- Half of a core that stands in a tank and holds two blotting cassettes between wire electrodes.
- Datum: centre of the core's foot, z up. This half has the −y side and +x end; its partner is the same but for a 14 mm fork in its toe, which lets the tank's key rib pass, and is turned 180° about z, with pegs at x = −47, z = 22 and 64.
- Cassettes: 92 × 82 × 15.2 mm, feet at z = 3.5, centres at y = ±10.5. Pads 88 × 75 mm need an even field.
- Tank seat: 118.3 × 49.3 mm at the floor, for a core of 117 × 48 mm. A key rib must be blocked at x = 53 to 58, y = 0. Walls at x = ±62 near the top.
- Terminal: M4 stem and 5 × 8 mm insert at x = 54, y = 0, top at z = 87. Buffer reaches z = 82; threads stay dry.
- Thumb hold: 100 N, through a central lid slot 89 × 10 mm, to z = 107.
- 0.25 mm platinum wire; 20% methanol.
- 5,000 a year.

The core is split so that the inside of its side wall faces the mould's draw. I mould the half in polycarbonate, with a 3 mm side wall.

Holes at each end of four rows, 17 mm apart and 78 mm long, take the laced wire and spread the field over the pads. Grooves 0.8 mm deep keep the wire clear of the cassettes.

The cassette grooves are 15.8 mm wide at the foot, 0.3 mm of play a side, and widen upward for easy loading.

The terminal's insert sits in a blind well with a 2 mm floor, so its thread is dry although buffer stands above its lower end. The ears around it reach x = ±61.5.

A whole toe, 24 mm wide, runs out to x = 58.5 and lands on the key rib if the core is put in reversed.

The thumb tab is 9 mm wide and rises to z = 107. Its gusset runs down between the cassettes to the end wall, so 100 N gives about 2.5 MPa at a 3.7 × 19 mm root.

The model, in CadQuery:

```python
"""Cathode half."""

import math

import cadquery as cq

WALL, DRAFT, FINE_DRAFT = 3, 1, 0.5
PIN_X = 54
DECK_Z = 87
FOOT_Y = 24
WIRE_HOLE = 1.2
LASH_PITCH = 0.35
CORE_X = 58.5
BRIDGE_TOP = 107
BLOT_X, EAR_X, EAR_H = 54, 61.5, 11
SCOOP_X, SCOOP_H, ARCH_H = 39, 11, 9
END_X, LAND_X, TRACK_X, TRACK_Y, TRACK_W, TRACK_Z = 49.5, 44, 46.5, 10.5, 15.8, 3.5
TOE_W, TOE_Z = 24, 1  # the toe reaches out to fit the tank's seat
INSERT_D, INSERT_L, WELL_D = 5, 8, 11  # the terminal's thread lies in a blind well, dry at any buffer level
PEG_X, PEG_D, PEG_ZS = 47, 3, (22, 64)
LACE_X, LACE_TOP, LACE_PITCH, DIMPLE_D = 39, 70, 17, 9
LACE_ZS = [LACE_TOP - row * LACE_PITCH for row in range(4)]
LACE_DEPTH, LASH_H = 0.8, 2.5  # the wire lies in grooves, out of the cassettes' way
TAB_X, TAB_W, TAB_T, TAB_ROOT, SEAT_D = 35, 9, 4.4, 48.5, 10


def cassette_tracks():
    """Two grooves that widen upward."""
    length, height = TRACK_X - TAB_X + 2, BRIDGE_TOP + 20
    flare = height * math.tan(math.radians(FINE_DRAFT))
    track = (
        cq.Workplane("XY", origin=(TRACK_X - length / 2, TRACK_Y, TRACK_Z))
        .rect(length, TRACK_W)
        .workplane(offset=height)
        .rect(length + 2 * flare, TRACK_W + 2 * flare)
        .loft(ruled=True)
    )
    return track.union(track.mirror("XZ"))


def end_profile(inset):
    """Outline of the end wall with its foot and deck, drawn in by the inset."""
    return [
        (SCOOP_X + inset, inset),
        (END_X - inset, inset),
        (END_X - inset, DECK_Z - WALL + inset),
        (EAR_X - inset, DECK_Z - WALL + inset),
        (EAR_X - inset, DECK_Z - inset),
        (LAND_X + inset, DECK_Z - inset),
        (LAND_X + inset, TRACK_Z + 1 - inset),
        (SCOOP_X + inset, TRACK_Z + 1 - inset),
    ]


def rounded(width, height, radius):
    """Rectangle with round corners."""
    return cq.Sketch().rect(width, height).vertices().fillet(radius)


inner = cq.Workplane("XZ", origin=(0, WALL - FOOT_Y, 0))
outer = cq.Workplane("XZ", origin=(0, -FOOT_Y, 0))

# Side wall, with ears, finger scoop and an arch for the buffer
scoop = (
    cq.Workplane("XZ", origin=(0, WALL - FOOT_Y, DECK_Z - SCOOP_H + 1.5 * SCOOP_H))
    .placeSketch(rounded(2 * SCOOP_X, 3 * SCOOP_H, SCOOP_H - 1))
    .extrude(WALL)
)
arch = (
    cq.Workplane("XZ", origin=(0, WALL - FOOT_Y, 0))
    .placeSketch(rounded(2 * SCOOP_X, 2 * ARCH_H, ARCH_H - 1))
    .extrude(WALL)
)
half = (
    cq.Workplane("XZ", origin=(0, WALL - FOOT_Y, 0))
    .moveTo(0, DECK_Z / 2)
    .rect(2 * BLOT_X, DECK_Z)
    .extrude(WALL)
    .moveTo(0, DECK_Z - EAR_H / 2)
    .rect(2 * EAR_X, EAR_H)
    .extrude(WALL)
    .cut(scoop)
    .cut(arch)
)

# End wall with its foot and deck
end_length = 2 * (FOOT_Y - WALL)
end_wall = (
    cq.Workplane("XZ", origin=(0, FOOT_Y - WALL, 0))
    .polyline(end_profile(end_length * math.tan(math.radians(FINE_DRAFT))))
    .close()
    .workplane(offset=end_length)
    .polyline(end_profile(0))
    .close()
    .loft(ruled=True)
)
seat = cq.Workplane("XY", origin=(PIN_X, 0, DECK_Z - 1)).circle(SEAT_D / 2).extrude(1)
half = half.union(end_wall).union(seat)

# The terminal's well and the toe
well = (
    cq.Workplane("YZ", origin=(END_X - 1, 0, DECK_Z - EAR_H + (EAR_H - 0.5) / 2))
    .placeSketch(rounded(WELL_D, EAR_H - 0.5, 2))
    .extrude(PIN_X + WELL_D / 2 - END_X + 1, taper=DRAFT)
)
toe = (
    cq.Workplane("YZ", origin=(END_X - 1, 0, TOE_Z + WALL / 2))
    .rect(TOE_W, WALL)
    .extrude(CORE_X - END_X + 1, taper=DRAFT)
)
half = half.union(well).union(toe)

# Thumb tab, which stands through the lid's slot; its gusset lies between the cassettes
tab = (
    cq.Workplane("XZ")
    .polyline([
        (LAND_X + 1, DECK_Z - SCOOP_H),
        (TAB_ROOT, DECK_Z - 1),
        (TAB_ROOT, DECK_Z + 4),
        (TAB_X + TAB_W, DECK_Z + 9),
        (TAB_X + TAB_W, BRIDGE_TOP),
        (TAB_X, BRIDGE_TOP),
        (TAB_X, DECK_Z),
    ])
    .close()
    .extrude(TAB_T / 2, both=True)
)
half = half.union(tab).cut(cassette_tracks())
half = (
    half.copyWorkplane(cq.Workplane("XY", origin=(PIN_X, 0, DECK_Z)))
    .pushPoints([(0, 0)])
    .hole(INSERT_D, INSERT_L + 1)
)

# Pegs for the other half, holes for its pegs, lacing holes
pegs = (
    cq.Workplane("XZ", origin=(0, FOOT_Y - WALL, 0))
    .pushPoints([(PEG_X, z) for z in PEG_ZS])
    .circle(PEG_D / 2)
    .extrude(-WALL)
)
half = half.union(pegs)
half = (
    half.copyWorkplane(outer)
    .pushPoints([(-PEG_X, z) for z in PEG_ZS])
    .hole(PEG_D + 0.1, WALL)
)
half = (
    half.copyWorkplane(outer)
    .pushPoints([(x, z) for x in (-LACE_X, LACE_X) for z in LACE_ZS])
    .cskHole(WIRE_HOLE, DIMPLE_D, 140, WALL)
)
half = (
    half.copyWorkplane(outer)
    .pushPoints([(LACE_X, LACE_ZS[-1] - LASH_H)])
    .hole(WIRE_HOLE + 2 * LASH_PITCH, WALL)
)
half = (
    half.copyWorkplane(inner)
    .pushPoints([(0, z) for z in LACE_ZS])
    .slot2D(2 * LACE_X + 2 * WIRE_HOLE, 2 * WIRE_HOLE)
    .cutBlind(LACE_DEPTH)
)
half = (
    half.copyWorkplane(inner)
    .pushPoints([(LACE_X, LACE_ZS[-1] - LASH_H / 2)])
    .slot2D(LASH_H + 2 * WIRE_HOLE, 2 * WIRE_HOLE, 90)
    .cutBlind(LACE_DEPTH)
)

result = half
```
